- In a robot's gripper, this toothed piece passes the actuator's torque to a finger spindle.
- Datum: the spindle's axis, and the line from it to the driving pinion, 40 mm away.
- Pinion: 12 teeth, module 1.25, profile shift +0.3; 9 N m rated, 10 peak.
- Wanted ratio: 52 to 12. The spindle swings 21° to each side of mid-stroke.
- Spindle end: a hexagon 13.94 across flats, 8.1 long, between a gear's face and the case's cover. There is 0.3 of air under the hexagon. At mid-stroke one of its corners points at the pinion.
- A second spindle stands 36 mm away, 66° round from the pinion; it is 16.1 across corners.
- Greased case, frequent reversals, and hard stops when the fingers close on an object.
- 60 a year.

A full wheel of 52 teeth would run into the second spindle, and the finger only swings 42°, or six teeth. I keep eight, which leaves one to spare at each end. At full swing the cut edge, which lies in a tooth gap, still clears that spindle by about 3.1 mm.

The pinion's peak force is 10 / 0.0075 = 1,330 N. On teeth 8 mm wide that gives about 350 MPa at the root, so I use 42CrMo4. The blank is milled from plate, the hexagon broached, and the teeth hobbed from that hexagon so that they run true to it. They are then induction hardened against wear; a phosphate coat holds grease.

The profile shift is −0.3, which matches the pinion's +0.3 and keeps the centres at 40 mm. The hub has a radius of 12 mm and leaves almost 4 at the corners of the 14 mm hexagon. Straight flanks run from it to the toothed rim. At 8 mm thick, the piece fits between gear and cover.

CAD program (build123d, mm):

```python
"""Sector."""

from math import acos, cos, degrees, pi, radians, sin, tan
from build123d import *

BACKLASH = 0.1
SECTOR_MODULE = 1.25
SECTOR_TEETH = 52
SECTOR_SPAN = 8
SECTOR_SHIFT = 0.3
SECTOR_W = 8
SECTOR_HUB = 12
SECTOR_HEX = 14
CUT = Mode.SUBTRACT


def polar(r, angle, about=(0, 0)):
    return about[0] + r * cos(radians(angle)), about[1] + r * sin(radians(angle))


def top(z):
    return Plane.XY.offset(z)


def arc_through(points):
    return Edge.make_three_point_arc(*points)


def gear_outline(module, teeth, z, shift=0.0, backlash=0.0, tip=1.0, root=1.25):
    """Involute teeth of 20 degrees, one of them on the x axis; shift, tip and root are in modules."""
    pitch = module * teeth / 2
    base, outer, inner = pitch * cos(radians(20)), pitch + module * (shift + tip), pitch + module * (shift - root)
    thick, foot = module * (pi / 2 + 2 * shift * tan(radians(20))) - backlash, max(base, inner)
    involute = lambda r: degrees(tan(acos(base / r)) - acos(base / r))
    half = lambda r: degrees(thick / 2 / pitch) + involute(pitch) - involute(r)
    tooth = [Edge.make_line(polar(inner, side * half(foot)), polar(foot, side * half(foot))) for side in (-1, 1) if foot > inner]
    tooth += [arc_through(polar(r, side * half(r)) for r in (foot, 0.6 * foot + 0.4 * outer, outer)) for side in (-1, 1)]
    tooth += [arc_through(polar(outer, s * half(outer)) for s in (-1, 0, 1)), arc_through(polar(inner, a) for a in (half(foot), 180 / teeth, 360 / teeth - half(foot)))]
    with BuildSketch(top(z)) as gear:
        with BuildLine():
            add([edge.rotate(Axis.Z, 360 * k / teeth) for k in range(teeth) for edge in tooth])
        make_face()
    return gear.sketch


SECTOR_TIP = SECTOR_MODULE * (SECTOR_TEETH + 2 - 2 * SECTOR_SHIFT)


def hexagon(flats, z=0, turn=0):
    with BuildSketch(top(z)) as sketch:
        RegularPolygon(flats / 2, 6, major_radius=False, rotation=turn)
    return sketch.sketch


def sector_blank():
    half, r = 180 * SECTOR_SPAN / SECTOR_TEETH, SECTOR_TIP / 2
    heel = half + degrees(acos(SECTOR_HUB / (r - 3 * SECTOR_MODULE)))
    with BuildSketch() as blank:
        with BuildLine():
            ThreePointArc(polar(r, -half), (r, 0), polar(r, half))
            ThreePointArc(polar(SECTOR_HUB, heel), (-SECTOR_HUB, 0), polar(SECTOR_HUB, -heel))
            for way in (-1, 1):
                Polyline(polar(r, way * half), polar(r - 3 * SECTOR_MODULE, way * half), polar(SECTOR_HUB, way * heel))
        make_face()
    return blank.sketch


with BuildPart() as sector:
    with BuildSketch():
        add(Rot(Z=180 / SECTOR_TEETH) * gear_outline(SECTOR_MODULE, SECTOR_TEETH, 0, -SECTOR_SHIFT, BACKLASH))
        add(sector_blank(), mode=Mode.INTERSECT)
        add(hexagon(SECTOR_HEX), mode=CUT)
    extrude(amount=SECTOR_W, dir=(0, 0, 1))

result = sector.part
```
